- Two windows in a circuit breaker's front plate show moving flags: open or closed, and spring charged or not. This part closes both windows, so that no finger or tool reaches the mechanism, and keeps the flags readable.
- Datum: the centre of the position window, on the plate's rear face; x to the right, z up.
- Position window: 31 wide × 24 high, at the datum.
- Spring window: 29 × 22, centred at x 91.5, z 1.
- Plate: 1.5 mm painted steel. The part sits behind it.
- Room: an operations counter ends at x −23.5; a push-button block begins at z 38; a flag swings past as close as 4.4 mm behind the plate.
- Load: a fingertip push, taken as 50 N, at a window's centre.
- Indoors, −5 to 40 °C, occasional dew, and the jolt of each breaker operation.
- Yearly need: 600.

Both windows lie nearly level, so one clear rectangle covers them and there is only one piece to place. I rout it from 2 mm polycarbonate sheet. Polycarbonate is clear and doesn't splinter under a knock or the breaker's jolts, and at 600 a year a flat blank doesn't justify a mould.

The pane is 134 × 36 mm and is glued to the back of the plate, so it needs no holes. It overlaps the windows by at least 6 mm all round, which gives the adhesive a continuous border. On the left there are only 8 mm between the position window and the counter; the 6 mm overlap leaves 2 mm for placing it.

Taken as a strip across the 24 mm height of the larger window, the pane sees 50 N × 24 mm / 4 = 300 N mm. Its section modulus is 31 × 2² / 6 = 20.7 mm³, so the stress is about 15 N/mm², well within what polycarbonate bears. Behind it, 2.4 mm remain where a flag swings closest. The corners have a 2 mm radius.

CAD program (CadQuery, mm):

```python
"""Flag pane.

The origin is the middle of the glued face, 45.5 to the right of the brief's datum and level with it.
x points right, y down, and z backward from the plate.
"""

import cadquery as cq

T = 2  # thickness of the pane

pane = cq.Workplane("XY").box(134, 36, T, centered=(True, True, False)).edges("|Z").fillet(2)

result = pane
```
